Design the fixed base of a 50 kg handling arm. Origin: mounting plane on the waist axis; x forward, y left, z up, in mm.

- Below: a steel carriage with M20 threads on a 340 square, and 12 mm pins at (120, 180) and (−120, −180). Its rear edge is at x = −215.
- Above: the waist reducer's 260 diameter face at z = 197, with eight M16 threads from 0° on a 205 circle and an 8 mm pin at −22.5°. Under it a cable tube's flange, 110 × 4, with a 56 bore.
- Connector plate, 60 × 112, facing right, centred at (−222, −74, 108), M5 screws on 44 × 100. The connectors' backs need an opening of 48 × 88.
- Hose entry from the right at x = 0, z = 112, for a 44 hole.
- Battery box on top at x = −228, z = 172, M5 at y = ±65. Its lead goes down through an 8 mm hole in the middle.
- Zero pin, 10 mm, at (−186, 42).

Loads, with the drives at their peak: 8.5 kN·m tilt, 3.9 kN·m twist, 4.6 kN weight. Twelve a year.

This is a hollow body with a cable chamber and many seats, needed 12 times a year. A sand casting in ductile iron gives it in one piece from a cheap pattern. It is milled at the seats and painted.

A round drum carries the load straight from reducer to foot. Its radius falls from 192 to 172 mm, and its wall grows from 25 mm at the foot to 28 mm under the deck. The tilt stresses the top of the drum by only about 4 MPa away from the openings, so strength doesn't govern.

The foot is 420 mm square and 32 mm thick. The arm turns all round, so tilt is worst over a corner, where it pulls on one M20 bolt with about 8,500 / (0.34 × √2) = 18 kN. That is small beside the bolt's clamping force of over 100 kN.

The deck is 24 mm thick under the screw heads, and a 4 mm recess above it centres the reducer. The underside is open, so the M16 screws go in from below and the core has a broad support.

A box, 164 mm wide and 175 mm high, runs back to x = −268. It joins the drum inside and carries connectors, battery and the zero pin's hole. Its open underside runs 31 mm past the carriage's rear edge, 112 mm wide, and would let spatter and dirt reach the cables. So the box has two M5 threads from below, at (−240, ±69), for a 2 mm steel plate of 48 × 150 that covers this gap to within 1 mm of the carriage. The plate is a separate piece, and is screwed on before the base is set down.

The model, in build123d:

```python
"""Handler base."""

import math
from collections import namedtuple
from types import SimpleNamespace as Sizes
from build123d import *

INDEX_D = 10
STOCK = 3
RECESS = 4  # pilot depth on a reducer's output
DOWELS = {5: 12, 8: 20, 12: 30}  # ISO 2338 m6 in H7 holes: diameter, length
Servo = namedtuple("Servo", "name side pilot nose pcd screw flange shaft reach stator brake cap socket watts torque rpm grams")
SERVO_100 = Servo("Servo 1 kW", 100, 80, 4, 115, 6, 10, 19, 40, 95, 35, 30, 12, 1000, 4, 5000, 5400)
SERVO_130 = Servo("Servo 2500 W", 130, 110, 5, 145, 8, 12, 24, 45, 150, 45, 45, 16, 2500, 8, 4500, 11000)
SERVO_130L = Servo("Servo 3 kW", 130, 110, 5, 145, 8, 12, 24, 45, 175, 40, 32, 16, 3000, 12, 4500, 13500)
SERVO_174 = Servo("Servo 4500 W", 174, 114, 5, 200, 12, 18, 35, 55, 150, 50, 50, 16, 4500, 22, 4500, 24000)


def ring(count, pcd, start=0.0):
    return spread([start + 360 * k / count for k in range(count)], pcd)


def spread(angles, pcd):
    return [(pcd / 2 * math.cos(math.radians(a)), pcd / 2 * math.sin(math.radians(a))) for a in angles]


def corners(w, h, x=0, y=0):
    return [(x + i * w / 2, y + j * h / 2) for i, j in ((1, 1), (-1, 1), (-1, -1), (1, -1))]


Reducer = namedtuple("Reducer", "name model ratio torque d pilot back flange out_z out_d bore case_m case_holes out_m out_holes pin pin_angle wall grams tapped through peak",
                     defaults=(False, False, 0))  # pin: the dowels that clock case and output; peak: where it is not 2.5 times the torque
RV42 = Reducer("Reducer 42", "cycloidal reducer RV-42N", 141, 412, 159, 135, 22, 18, 44, 118, 35, 6, ring(8, 148, 22.5), 10, ring(6, 90), 5, 30, 62, 6300)
RV125 = Reducer("Reducer 125", "cycloidal reducer RV-125N", 145, 1225, 221, 186, 28, 24, 52, 160, 50, 10, ring(8, 204, 22.5), 12, ring(8, 125), 8, 22.5, 60, 13900)
RV380 = Reducer("Reducer 380", "cycloidal reducer RV-380N", 139, 3724, 295, 252, 45, 35, 82, 222, 50, 12, ring(12, 274, 15), 16, ring(8, 170), 8, 22.5, 80, 44000)
RV100C = Reducer("Hollow reducer 100", "hollow cycloidal reducer RV-100C", 36.75, 980, 250, 210, 20, 22, 50, 190, 96, 10, ring(8, 233, 22.5), 12, ring(8, 150), 8, 22.5, 72, 17500)
RV200C = Reducer("Hollow reducer 200", "hollow cycloidal reducer RV-200C", 34.86, 1960, 347, 280, 20, 40, 68, 260, 96, 12, ring(8, 316, 22.5), 16, ring(8, 205), 8, 22.5, 72, 48000)
TUBE_BORE = 56
TUBE_FLANGE = 110
WELDER = Sizes(
    name="Welder", side=-1, at=950, pose=(0, 0, 0, 0, 45, 0), payload=12,
    reach=150, shoulder_z=525, upper=790, offset=250, fore=1040, flange=100,
    ranges=((-170, 170), (-100, 160), (-273, 185), (-200, 200), (-180, 180), (-450, 450)), speeds=(200, 175, 190, 430, 430, 630),  # with the torch on, the controller keeps J5 to 140 and J6 to 270 each way
    foot=343, box=70, foot_t=26, bolts=280, bolt=16, base_r=(168, 158), base_wall=12, port_r=161, deck_z=300, deck_r=160, waist=RV100C, waist_servo=SERVO_130, waist_motor=120,
    shoulder=RV125, shoulder_servo=SERVO_130, shoulder_clock=0, shoulder_y=25, elbow=RV42, elbow_servo=SERVO_100, elbow_y=58,
    pedestal=[(318, 44, 150, -52, 60, 3, 0), (375, 42, 188, -52, 62, 3, 0), (430, 46, 238, -32, 44, 3.5, 0), (480, 48, 256, -22, 31, 4, 0), (540, 52, 250, -20, 30, 4, 0)],
    pedestal_room=[(12, 376, 416, -42, 12, 3, 0), (165, 372, 414, -42, 12, 3, 0)],
    arm=[(-105, -105, 105, 108, 200, 4, 152), (10, -105, 105, 108, 200, 4, 152), (150, -78, 78, 107, 198, 3.5, 152), (330, -66, 66, 106, 197, 3.5, 152),
         (600, -58, 58, 107, 196, 3.5, 152), (700, -66, 66, 110, 195, 3.5, 152), (780, -78, 78, 112, 194, 4, 152), (868, -78, 78, 112, 194, 4, 152)],
    arm_wall=9, arm_room=(88, 720), arm_slots=((240, -1, 109), (550, -1, 109)), motor_lead=20, harness=18,
    lobes=[(-60, 160, 184)], eyes=[(-30, -142), (-142, 28), (70, -126)], nipples=[(-20, -75), (-52, -48)], block_at=(-95, -40, 90), master=(-50, -132))
HANDLER = Sizes(
    name="Handler", side=1, at=1100, pose=(13, 0, 16, 0, 0, 0), payload=50,
    reach=150, shoulder_z=565, upper=870, offset=170, fore=1016, flange=175,
    ranges=((-180, 180), (-90, 135), (-280, 160), (-360, 360), (-125, 125), (-360, 360)), speeds=(175, 175, 175, 250, 250, 355),
    foot=420, box=58, foot_t=32, bolts=340, bolt=20, base_r=(192, 172), base_wall=25, port_r=177, deck_z=265, deck_r=205, waist=RV200C, waist_servo=SERVO_130L, waist_motor=205,
    shoulder=RV380, shoulder_servo=SERVO_174, shoulder_clock=-90, shoulder_y=5, elbow=RV125, elbow_servo=SERVO_130L, elbow_y=58,
    pedestal=[(285, 44, 190, -105, 50, 3, 0), (345, 42, 228, -105, 50, 3, 0), (420, 44, 272, -80, 12, 3.5, 0), (500, 40, 290, -70, 4, 4, 0), (580, 40, 285, -68, 3, 4, 0)],
    pedestal_room=[(12, 341, 388, -14, 76, 3.5, 0), (208, 326, 388, -16, 78, 3.5, 0)],
    arm=[(-138, -138, 138, 98, 232, 4, 172), (10, -138, 138, 98, 232, 4, 172), (200, -98, 98, 106, 238, 4, 172), (400, -82, 82, 114, 240, 4, 172),
         (660, -76, 76, 118, 240, 4, 172), (770, -88, 88, 118, 238, 4, 172), (860, -100, 100, 118, 236, 4, 172), (970, -100, 100, 118, 236, 4, 172)],
    arm_wall=20, arm_room=(116, 782), arm_slots=((250, 1, 236), (585, -1, 120)), motor_lead=22, harness=26,
    lobes=[(-109, 164, -178), (-10, 166, 236)], eyes=[(20, -186), (-120, 145), (120, 142)], nipples=[(-12, 76), (-40, 60)], block_at=(-108, 86, 0), master=(-186, 42))
BASE_DECK, BASE_BOX = 24, (164, 175)  # the box behind the foot: wide, high
PLUG_PLATE, PLUG_AT = (60, 112, 3), (46, 8 - BASE_BOX[0] / 2, 108)  # on the box's side, from its rear, so that the leads stay out of the drag chain's lane
PLUG_SCREWS = corners(44, 100)
BATTERY_BOX = (114, 64, 32)  # four IEC R14 (C) cells of 26.2 x 50 abreast
BASE_PORT_D, BASE_PORT_Z = 44, 112  # the welder's hose pack, or the handler's air hose and tool lead, enter here and rise through the waist
X, Y, Z = Vector(1, 0, 0), Vector(0, 1, 0), Vector(0, 0, 1)
FLIP = Rot(180, 0, 0)
PITCH = {3: 0.5, 4: 0.7, 5: 0.8, 6: 1, 8: 1.25, 10: 1.5, 12: 1.75, 16: 2, 20: 2.5}
CLEAR = {3: 3.4, 4: 4.5, 5: 5.5, 6: 6.6, 8: 9, 10: 11, 12: 13.5, 16: 17.5, 20: 22}
SINK = {3: 6.5, 4: 8, 5: 10, 6: 11, 8: 15, 10: 18, 12: 20, 16: 26, 20: 33}
Facing = namedtuple("Facing", "at w h rise core boss", defaults=(None, 8, 0, 0))  # an open face, round if h is None; it may keep a boss
Pocket = namedtuple("Pocket", "at w h r rise")  # its floor lies at the place
Bore = namedtuple("Bore", "at d depth core lead ground", defaults=(0, 0, False))  # core: the hole that is there already; lead: chamfer of a fit
Holes = namedtuple("Holes", "at spots d depth kind through", defaults=("drill", True))  # drill, blind, tap, ream, flat or rivet


def facing(origin, out, x=None):
    return Plane(origin, x_dir=x or (X if abs(Vector(out).X) < 0.9 else Y), z_dir=out).location


def lift(at, z):
    return at * Pos(0, 0, z)


def thread_depth(m):
    return 2 * m + 1.5


def tapped(at, spots, m, through=0, depth=0):
    return Holes(at, spots, m, through or depth or thread_depth(m), "tap", bool(through))


def pilot_seat(at, d, depth, core, lead):
    """The H7 seat of a reducer or motor. Over 100 it is too large for the boring head, and is ground to size."""
    return Bore(at, d, depth, core, lead, d > 100)


def cleared(at, spots, m, depth):
    return Holes(at, spots, CLEAR[m], depth)


def reamed(at, spots, d, through=0):
    """For dowels or a mastering pin; a blind hole takes half a dowel."""
    return Holes(at, spots, d, through or DOWELS.get(d, 2 * d) / 2 + 1.5, "ream", bool(through))


def sunk(floor, spots, m, rise):
    """A counterbore or spot face for a screw's head, which bears on floor."""
    return Holes(lift(floor, rise), spots, SINK[m], rise, "flat", False)


def machine(cuts):
    """Cuts faces, pockets, bores and holes into the part that is being built."""
    for cut in cuts:
        if isinstance(cut, (Facing, Pocket)):
            with BuildSketch(Plane(cut.at)) as outline:
                if isinstance(cut, Pocket):
                    RectangleRounded(cut.w, cut.h, cut.r)
                elif cut.h:
                    Rectangle(cut.w, cut.h)
                else:
                    Circle(cut.w / 2)
                    if cut.boss:
                        Circle(cut.boss / 2, mode=Mode.SUBTRACT)
            extrude(outline.sketch, cut.rise, dir=Plane(cut.at).z_dir, mode=Mode.SUBTRACT)
        elif isinstance(cut, Bore):
            r = cut.d / 2
            mouth = [(r, -cut.lead), (r + cut.lead, 0)] if cut.lead else [(r, 0)]
            add(cut.at * revolved([(0, 0), (0, -cut.depth), (r, -cut.depth), *mouth]), mode=Mode.SUBTRACT)
        else:
            r, deep = cut.d / 2, cut.depth + cut.through
            hole = [(0, 0), (r, 0), (r, -deep), (0, -deep)]
            if cut.kind == "tap" and not cut.through:
                core, end = r - PITCH[cut.d] / 2, deep + 2.5 * PITCH[cut.d]
                hole[3:] = [(core, -deep), (core, -end), (0, -end)]
            elif cut.kind == "blind":
                hole[3] = (0, -deep - 0.3 * cut.d)  # the drill's point
            tool = revolved(hole)
            add([cut.at * Pos(*p, 0) * tool for p in cut.spots], mode=Mode.SUBTRACT)


def revolved(profile, rounds=()):
    """A solid about z from (radius, z) points; rounds: (index of a point, fillet radius)."""
    with BuildPart() as part:
        with BuildSketch(Plane.XZ) as outline:
            Polygon(*profile, align=None)
            for k, radius in rounds:
                fillet(outline.vertices().sort_by_distance((*profile[k], 0))[0], radius)
        revolve(axis=Axis.Z)
    return part.part


def carrier_pin(r):
    return reamed(Pos(0, 0, r.out_z), spread([r.pin_angle], 2 * math.hypot(*r.out_holes[0])), r.pin)


def link_pin(at, r, through=0):
    """In the face that lies on a reducer's output."""
    return reamed(at, mirrored(carrier_pin(r).spots), r.pin, through)


def mirrored(spots):
    """The same spots as seen from the other face."""
    return [(x, -y) for x, y in spots]


def ears(size):
    return [(-size[0] / 2 - 8, 0), (size[0] / 2 + 8, 0)]


BASE_PIN, BASE_PIN_AT = 12, (-50, 10)  # from a base's front left bolt, and opposite


def base_pins(arm):
    return [tuple(side * (arm.bolts / 2 + u) for u in BASE_PIN_AT) for side in (1, -1)]


def spot_face(at, d, rise, core=0):
    return Bore(lift(at, rise), d, rise, core)


def base_top(arm):
    return arm.deck_z - arm.waist.out_z


def base_rear(arm):
    return -arm.foot / 2 - arm.box


def plug_face(arm):
    return facing((base_rear(arm) + PLUG_AT[0], *PLUG_AT[1:]), -Y, X)


def battery_pad(arm):
    return Pos(base_rear(arm) + 40, 0, BASE_BOX[1] - STOCK) * Rot(0, 0, 90)


def base_body(arm):
    top, (low, high) = base_top(arm) + RECESS + STOCK, arm.base_r
    with BuildPart() as part:
        with BuildSketch(Plane.XY.offset(-STOCK)):
            RectangleRounded(arm.foot, arm.foot, 35)
        extrude(amount=arm.foot_t + STOCK, taper=2)
        add(revolved([(0, -STOCK), (low, -STOCK), (high, top), (0, top)], [(2, 12)]))
        with BuildSketch(Plane.XY.offset(-STOCK)):
            with Locations((base_rear(arm), 0)):
                RectangleRounded(170, BASE_BOX[0], 14, align=(Align.MIN, Align.CENTER))
        extrude(amount=BASE_BOX[1] + STOCK, taper=2)
    return part.part


def base_cores(arm):
    roof, (low, high), hole = base_top(arm) - BASE_DECK - 2, arm.base_r, TUBE_BORE / 2 - STOCK
    with BuildPart() as core:
        add(revolved([(0, -30), (low - arm.base_wall - 1, -30), (low - arm.base_wall, -STOCK), (high - arm.base_wall, roof), (hole, roof), (hole - 2, roof + 65), (0, roof + 65)], [(3, 12)]))
        with BuildSketch(Plane.XY.offset(-STOCK)) as duct:
            with Locations((base_rear(arm) + 22, 0)):
                RectangleRounded(140, BASE_BOX[0] - 52, 12, align=(Align.MIN, Align.CENTER))
        extrude(duct.sketch, BASE_BOX[1] - 22, dir=Z, taper=1.5)
        extrude(duct.sketch, 25, dir=-Z, taper=2)
    return [core.part]


def base_port(arm):
    return facing((0, -arm.port_r, BASE_PORT_Z), -Y, X)


def base_cuts(arm):
    r, top, bolts = arm.waist, Pos(0, 0, base_top(arm)), corners(arm.bolts, arm.bolts)
    return [Facing(FLIP * Pos(-arm.box / 2, 0), arm.foot + arm.box + 10, arm.foot + 10), cleared(FLIP, bolts, arm.bolt, arm.foot_t),
            sunk(lift(FLIP, BASE_DECK - base_top(arm)), r.out_holes, r.out_m, 5), reamed(FLIP, mirrored(base_pins(arm)), BASE_PIN),
            Facing(lift(top, RECESS), 2 * arm.base_r[1] + 6, core=44), pilot_seat(lift(top, RECESS), r.out_d, RECESS, 44, 0.8), Bore(top, TUBE_FLANGE, RECESS, 44, 0.5),
            Bore(lift(top, -RECESS), TUBE_BORE, BASE_DECK, 44), cleared(top, r.out_holes, r.out_m, BASE_DECK), sunk(Pos(0, 0, arm.foot_t - 2), bolts, arm.bolt, 4),
            Pocket(battery_pad(arm), BASE_BOX[0] + 10, BATTERY_BOX[1] + 4, 11, 6), tapped(battery_pad(arm), ears(BATTERY_BOX), 5), Holes(battery_pad(arm), [(0, 0)], 8, 24),
            Pocket(plug_face(arm) * Pos(-14, 10), PLUG_PLATE[0] + 36, PLUG_PLATE[1] + 24, 11, 10), Pocket(lift(plug_face(arm), -24), 48, 88, 12, 24), tapped(plug_face(arm), PLUG_SCREWS, 5),
            spot_face(base_port(arm), BASE_PORT_D + 8, 8), Bore(base_port(arm), BASE_PORT_D, arm.base_wall + 4),
            link_pin(top, r), reamed(lift(top, RECESS) if arm is WELDER else Pos(0, 0, BASE_BOX[1]), [arm.master], INDEX_D)]


outer = base_body(HANDLER)
cores = base_cores(HANDLER)
COVER_SCREWS = [(-240, y) for y in (-69, 69)]  # from below, for the plate that shuts the box behind the carriage
cuts = [*base_cuts(HANDLER), tapped(FLIP, COVER_SCREWS, 5)]

with BuildPart() as part:
    add(outer)
    for core in cores:
        add(core, mode=Mode.SUBTRACT)
    machine(cuts)

result = part.part
```
